Where a gearbox mount is bolted against the inside of a robot's hull wall, water must not creep in past the joint or the bolts.

The mount has a round flange of 118 mm. On its face a metal land, 80 mm in diameter and 1.2 mm high, stands against the wall and takes the clamping force. The seal goes in the gap left outside the land. Four M8 bolts pass through this gap on a 100 mm circle, at 45 degrees to the vertical. The hole in the wall is 71 mm and lies wholly behind the land.

Expect rain and mud outside, and grease inside. The joint is opened only to change a gearbox. Two per vehicle, 400 a year.

Because the land sets the gap at 1.2 mm, the seal's squeeze depends only on its own thickness. A 1.5 mm sheet is pressed by 0.3 mm, or 20%, and the bolts can be fully tightened without crushing it. The sheet is nitrile-bonded cork, which withstands both the grease and the water.

Solid NBR would keep the land from reaching the wall. Rubber holds its volume: 0.3 mm over the ring's 5,400 mm² is 1,620 mm³ that must flow sideways, and the gap beside the land takes only 305 mm³. In a ring 18 mm wide and 1.5 mm thick, gripped on both faces, this needs about 30 N/mm², or 160 kN, while four M8 bolts of class 8.8 give about 70 kN. The cork's cells take up the squeeze at about 3 N/mm², or 16 kN, which leaves about 54 kN to press the land against the wall.

The ring fills the flange to its 118 mm edge. Its bore is 82 mm, 1 mm clear of the land all round. Solid rubber would fill that gap and press against the land; the cork sheet hardly spreads, so none of it gets caught under the metal face and tilts the mount.

Bolt holes of 9 mm leave 4.5 mm of sheet on the inner side and the same on the outer side. Each bolt is therefore sealed all round.

The outline is flat and needs no tool, so it is laser-cut from sheet.

The model, in OpenSCAD:

```openscad
// Flange gasket, of nitrile-bonded cork sheet: solid rubber would hold the mount off its land.

$fn = 192;

eps = 0.01;

clear_m8 = 9;
flange_d = 118;
flange_pcd = 100;
flange_gasket_t = 1.5;
mount_land = [80, 1.2];  // the mount is bolted down on its land, which leaves the gasket 20% squeezed


module ring_of(pcd, count = 4, start = 45) {
    for (k = [0 : count - 1])
        rotate(start + 360 * k / count)
            translate([pcd / 2, 0])
                children();
}


difference() {
    cylinder(h = flange_gasket_t, d = flange_d);
    translate([0, 0, -eps]) {
        cylinder(h = flange_gasket_t + 2 * eps, r = mount_land[0] / 2 + 1);
        ring_of(flange_pcd)
            cylinder(h = flange_gasket_t + 2 * eps, d = clear_m8);
    }
}
```
